Design the floor that a delivery robot's battery slides onto. The pack is 100 wide, 250 long and 86 mm high, weighs 4.2 kg, and goes in from the rear through a door.

Put the origin under the middle of the pack, on the chassis plate that the floor lies on. The plate has M5 threads at x ±65, y ±45, with y pointing to the rear. A separate cover over the pack stands on your part and shares those four screws. It is 116 mm long, and its feet reach out to x ±73. A padded stop, fixed behind the pack, presses it forward, so your part must give it a firm end at the front, y = -125. The hardest braking is about 5 m/s². Chassis posts leave x ±90 free. The yearly number is 300.

A 4.2 kg pack needs a smooth floor, an end stop and four screws, and one piece of 1.5 mm sheet steel gives all three with a single bend. It is laser cut, bent and zinc plated.

The long strip is 86 mm wide, narrower than the pack, and its front end turns up 45 mm to meet the pack's face. Braking at 5 m/s² pushes with 4.2 x 5 = 21 N. Even if all of it acts at the top edge, that is 21 x 45 = 945 N mm on a section of 86 x 1.5² / 6 = 32 mm³, or 29 MPa. In the middle the floor widens to 146 x 116 mm. There it lies under the cover's feet, so the same four screws hold both parts, through 5.5 mm holes. At the rear the strip ends 4 mm short of the pack and has no lip, so the pack slides straight in and out.

The part in FreeCAD (millimetres):

```python
"""Battery box. With the lid it makes a tunnel that is open to the rear."""

import FreeCAD as App
import Part
from FreeCAD import Vector

CLEAR = {3: 3.4, 4: 4.5, 5: 5.5, 6: 6.6, 8: 9}  # ISO 273 medium
BATTERY = (100, 250, 86)
BATTERY_Y = 45
BOX_T = 1.5
BATTERY_SCREWS = [(x, BATTERY_Y + y) for x in (-65, 65) for y in (-45, 45)]
BATTERY_STOP = (80, 25, 45)


def inset(points, by):
    """A polyline moved to its left by so much."""
    ways = [(b - a).normalize() for a, b in zip(points, points[1:])]
    lefts = [Vector(1, 0, 0).cross(w) for w in ways]
    return [p + (a + b) * (by / (1 + a.dot(b))) for p, a, b in zip(points, [lefts[0], *lefts], [*lefts, lefts[-1]])]


def folded(points, thickness, width):
    """A strip along X, bent to a line in YZ. The metal lies to the left of the line; inside radii are one thickness."""
    points = [Vector(0, y, z) for y, z in points]
    other = inset(points, thickness)
    profile = Part.Face(Part.makePolygon([*points, *other[::-1], points[0]]))
    strip = profile.extrude(Vector(width, 0, 0))
    strip.translate(Vector(-width / 2, 0, 0))
    for before, corner, after, facing in zip(points, points[1:], points[2:], other[1:]):
        left = (corner - before).cross(after - corner).x > 0
        for place, radius in ((corner, thickness * (2 if left else 1)), (facing, thickness * (1 if left else 2))):
            edges = [e for e in strip.Edges if e.CenterOfMass.distanceToPoint(place) < 1e-4]
            strip = strip.makeFillet(radius, edges)
    return strip


BOX_HALF = BATTERY_SCREWS[-1][0] + 8
LID_W = 116
BOX_SCREWS = [(x, y - BATTERY_Y) for x, y in BATTERY_SCREWS]

front = -BATTERY[1] / 2 - BOX_T
box = folded([(front, BATTERY_STOP[2]), (front, 0), (BATTERY[1] / 2 - 4, 0)], BOX_T, BATTERY[0] - 14)

plate = Part.makeBox(2 * BOX_HALF, LID_W, BOX_T, Vector(-BOX_HALF, -LID_W / 2, 0))
plate = plate.makeFillet(4, [e for e in plate.Edges if e.BoundBox.ZLength > BOX_T / 2])
box = box.fuse(plate).removeSplitter()

holes = [Part.makeCylinder(CLEAR[5] / 2, 3 * BOX_T, Vector(x, y, -BOX_T)) for x, y in BOX_SCREWS]
box = box.cut(holes)

result = box
Part.show(result)
```
